- The blunt steel beams of a pallet robot need lead-ins at both ends, so that they find the pallet's tunnels. One design must fit all four ends.
- Datum: the beam's end face at its top surface, on the centre line.
- Beam end: a downward channel 156 mm wide, 45 mm deep, of 5 mm plate. Two M5 studs hang from the plate, 22 mm either side and 13 mm behind the end. Each has a weld collar at its root, 6.5 mm across and 1 mm high.
- A pallet sensor reaches 16 mm ahead of the end, its top 20 mm below the surface. It looks up 28 mm to one side, 10 mm ahead; the side changes from end to end.
- A dark plate, 2 mm thick, lies flush on top: 140 mm wide at 3 mm ahead, 80 mm wide at 49 mm.
- Takes knocks from pallet blocks, but no pallet weight.
- Room: 70 mm ahead. 400 a year.

Four alike per robot make 400 a year, enough for a simple mould, so I shape this for one straight pull with no slides.

It reaches 54 mm ahead and narrows from 156 to 86 mm. The underside rises 10 mm towards the tip. The top falls by 3 degrees, so the pallet's weight stays on the steel.

ABS takes the knocks. The walls are 3 mm with 0.7 degrees of draft, and the shell is open below and behind; the sensor needs the open back. The roof is also 3 mm under the recess for the dark plate.

A tongue, 3 mm thick and 72 mm wide, slips 23 mm under the beam's plate and hangs on the two studs. Its holes let the nose be lined up with the channel before tightening. Holes of 7 mm would look ample for M5, but the studs' 6.5 mm collars would leave only 0.25 mm each way, too little to take up the scatter of welded studs. So the holes are 8 mm: that gives 0.75 mm each way, and an M5 flange nut, 11.8 mm across its flange, still covers them.

There is an 11 mm sight hole on each side. Only one is used at any end, but with both the same moulding fits everywhere.

The model, in CadQuery:

```python
"""Beam nose."""

import math
import cadquery as cq

CAP_W, CAP_H, CAP_T, CAP_Y = 156, 45, 5, 512
NOSE_Y, NOSE_W, NOSE_H = 566, 86, 32
SIDES = (1, -1)


def tan(a):
    return math.tan(math.radians(a))


def both(points):
    """The points and their twins across x = 0."""
    return [(s * p[0], *p[1:]) for s in SIDES for p in points]


def trapezoid(front, back, wall=0):
    """A plan that is symmetric about x = 0, from its right corners, made smaller by wall."""
    slope = (back[0] - front[0]) / (back[1] - front[1])
    y0, y1 = front[1] + wall, back[1] - wall
    x0, x1 = (front[0] + slope * (y - front[1]) - wall * math.hypot(1, slope) for y in (y0, y1))
    return cq.Sketch().polygon([(x0, y0), (x1, y1), (-x1, y1), (-x0, y0), (x0, y0)])


NOSE_BEVEL, NOSE_DRAFT, NOSE_STUDS, TONGUE_T, INSERT_T = 3, 0.7, both([(22, 13)]), 3, 2
NOSE_REACH, STUD_HOLE = NOSE_Y - CAP_Y, 8  # the holes leave play round the studs' 6.5 mm collars
NOSE_TOP = cq.Plane(
    origin=(0, 0, 0),
    xDir=(1, 0, 0),
    normal=(0, -math.sin(math.radians(NOSE_BEVEL)), math.cos(math.radians(NOSE_BEVEL))),
)
PALLET_EYE = (28, -522)
EYE_D = 11


def nose_plan(wall):
    """The plan of a nose, run on under the cap, and made smaller by wall."""
    back = (CAP_W / 2 + 10 * (CAP_W - NOSE_W) / 2 / NOSE_REACH, 10)
    return trapezoid((NOSE_W / 2, -NOSE_REACH), back, wall).vertices("<Y").fillet(6 - wall).reset()


def nose_hollow():
    above = (
        cq.Workplane(NOSE_TOP)
        .workplane(offset=-INSERT_T - 3)
        .box(300, 200, 30, centered=(True, True, False))
    )
    return (
        cq.Workplane("XY", origin=(0, 0, -CAP_H - 5))
        .placeSketch(nose_plan(3))
        .extrude(CAP_H + 5, taper=NOSE_DRAFT)
        .cut(above)
    )


# side view: drafted back, bevelled top and rising foot
back_y = -CAP_H * tan(NOSE_DRAFT) / (1 + tan(NOSE_DRAFT) * tan(NOSE_BEVEL))
front_y = -NOSE_REACH - 6
side = (
    cq.Workplane("YZ")
    .polyline([
        (0, -CAP_H),
        (back_y, back_y * tan(NOSE_BEVEL)),
        (front_y, front_y * tan(NOSE_BEVEL)),
        (front_y, -CAP_H - front_y * (CAP_H - NOSE_H - 3) / NOSE_REACH),
    ])
    .close()
    .extrude(CAP_W, both=True)
)

nose = (
    cq.Workplane("XY", origin=(0, 0, -CAP_H))
    .placeSketch(nose_plan(0))
    .extrude(CAP_H + 1, taper=NOSE_DRAFT)
    .intersect(side)
    .faces(">Z")
    .edges("not >Y")
    .fillet(3)
)
nose = nose.cut(nose_hollow())  # hollow underneath

# tongue under the cap
tongue = (
    cq.Workplane("XY", origin=(0, -4, -CAP_T - TONGUE_T))
    .box(72, 27, TONGUE_T, centered=(True, False, False))
    .edges("|Z and >Y")
    .fillet(4)
)
nose = nose.union(tongue)

stud_holes = cq.Workplane("XY").pushPoints(NOSE_STUDS).circle(STUD_HOLE / 2).extrude(-20)
eyes = (
    cq.Workplane("XY")
    .pushPoints(both([(PALLET_EYE[0], PALLET_EYE[1] + CAP_Y)]))
    .circle(EYE_D / 2)
    .extrude(-20)
)
nose = nose.cut(stud_holes).cut(eyes)

recess_plan = (
    trapezoid((NOSE_W / 2 - 3, CAP_Y - NOSE_Y + 5), (CAP_W / 2 - 8, -3), -0.3)
    .vertices("<Y")
    .fillet(2 + 0.3)
    .reset()
    .vertices(">Y")
    .fillet(1 + 0.3)
    .reset()
)
recess = (
    cq.Workplane(NOSE_TOP)
    .workplane(offset=-INSERT_T)
    .placeSketch(recess_plan)
    .extrude(3, taper=-NOSE_BEVEL - 1)
)

result = nose.cut(recess)
```
